A sealed control box, 230 mm wide, 560 mm long and 150 mm high between its base plate and its lid rim, stands on a vehicle's deck. This part closes the front end and the left long side.

- The back end and the right long side are a separate 2 mm wall. Its long side runs the full 560 mm, and the front end meets its inner face.
- The base plate (5 mm) and the rim (5 mm) are welded to the wall's edges.
- Cables enter through the front end by twelve M16 glands, each with a nut 22 mm across flats inside. Every nut must be reachable with a spanner.
- Rain, dust and vibration; the box's contents weigh about 2 kg.

Twelve a year are built.

Two sides in one piece leave one corner fewer to weld and seal, so this is a single L of 2 mm mild steel sheet, laser-cut and bent once with a 3 mm inside radius. With light contents and welded plates above and below, 2 mm is stiff enough and still welds cleanly.

The long leg is 560 mm. The short one is 228 mm, 2 mm less than the box's width, so it butts against the inner face of the opposite wall and leaves a plain corner to weld.

The short leg has twelve 16.5 mm holes in three rows of four, 50 mm apart across and 40 mm apart in height. A 22 mm nut is 25.4 mm over its corners, so at least 14 mm stays free between neighbours for a spanner. The lowest row is 35 mm above the base, which keeps the nuts clear of the weld there.

The part in CadQuery (millimetres):

```python
"""Case gland wall."""

import cadquery as cq

GLAND_HOLE = 16.5
CASE = (230, 560, 150)
CASE_T = 2
CASE_GLANDS = [(x, z) for z in (35, 75, 115) for x in (-75, -25, 25, 75)]
BEND_RADIUS = 3  # inside

x, y = CASE[0] / 2, CASE[1] / 2
wall = (
    cq.Workplane("XY")
    .polyline([
        (-x + CASE_T, -y),
        (x, -y),
        (x, y),
        (x - CASE_T, y),
        (x - CASE_T, -y + CASE_T),
        (-x + CASE_T, -y + CASE_T),
    ])
    .close()
    .extrude(CASE[2])
    .edges(cq.selectors.NearestToPointSelector((x, -y, CASE[2] / 2)))
    .fillet(BEND_RADIUS + CASE_T)
    .edges(cq.selectors.NearestToPointSelector((x - CASE_T, -y + CASE_T, CASE[2] / 2)))
    .fillet(BEND_RADIUS)
)

glands = (
    cq.Workplane("XZ", origin=(0, -y + 1.5 * CASE_T, 0))
    .pushPoints(CASE_GLANDS)
    .circle(GLAND_HOLE / 2)
    .extrude(2 * CASE_T)
)

result = wall.cut(glands)
```
